Two equal spur gears run side by side in an open iron housing on a robot's tilting hand. The opening needs a cover that keeps grease in and dust out.

Requirements, measured from the first gear's axis, with the second 100 mm along:
- The housing's rim is flat. It follows a 68 mm radius round both axes outside and 56 mm inside, joined by straight sides, and is deep enough for threads.
- The gears' tips turn at 52 mm radius, 5 mm below the rim. Their shaft ends come within 1 mm of it.
- Grease is filled through this cover by an M10 × 1 plug, 8 mm long, which mustn't touch anything that turns.
- It comes off for access to the gears.
- It carries no working load. 400 are needed a year.

With shaft ends only 1 mm below the rim, nothing may stand inward, so a flat plate is the natural shape. Mild steel 5 mm thick stays flat between screws on liquid sealant and gives the grease plug five turns of thread. The outline is laser-cut to the housing's own 68 mm radius, so the edges run flush.

Eight M5 screws sit at 61.5 mm radius, near the middle of the 12 mm rim: four round each end, 60° apart. Their 5.5 mm holes leave 2.75 mm of land on the inside and more outside.

The filling port is drilled and tapped at 50 mm along and 42 mm to the side. That is 65 mm from both axes, over the valley between the gears. The plug stands 3 mm proud outside, so its inner end stops level with the plate. Paint finishes it.

The model, in CadQuery:

```python
"""Gear lid."""

import math
import cadquery as cq

CLEARANCE = {3: 3.4, 4: 4.5, 5: 5.5, 6: 6.6, 8: 9, 10: 11, 12: 13.5, 16: 17.5, 20: 22}


def polar(radius, angle):
    return radius * math.cos(math.radians(angle)), radius * math.sin(math.radians(angle))


CHEEK_MODULE, CHEEK_TEETH = 2, 50
IDLER_X = CHEEK_MODULE * CHEEK_TEETH
CHEEK_R = 68
LID_THICKNESS = 5
LID_SCREWS = [(x + u, v) for x, angles in ((0, (90, 150, 210, 270)), (IDLER_X, (-90, -30, 30, 90))) for u, v in (polar(61.5, a) for a in angles)]
LID_PORT = (IDLER_X / 2, 42)
LID_PORT_D = 10

lid = (
    cq.Workplane("XY")
    .moveTo(IDLER_X / 2, 0)
    .slot2D(IDLER_X + 2 * CHEEK_R, 2 * CHEEK_R)
    .extrude(LID_THICKNESS)
    .faces(">Z")
    .workplane(origin=(0, 0, LID_THICKNESS))
    .pushPoints(LID_SCREWS)
    .hole(CLEARANCE[5])
    .pushPoints([LID_PORT])
    .hole(LID_PORT_D)
)

result = lid
```
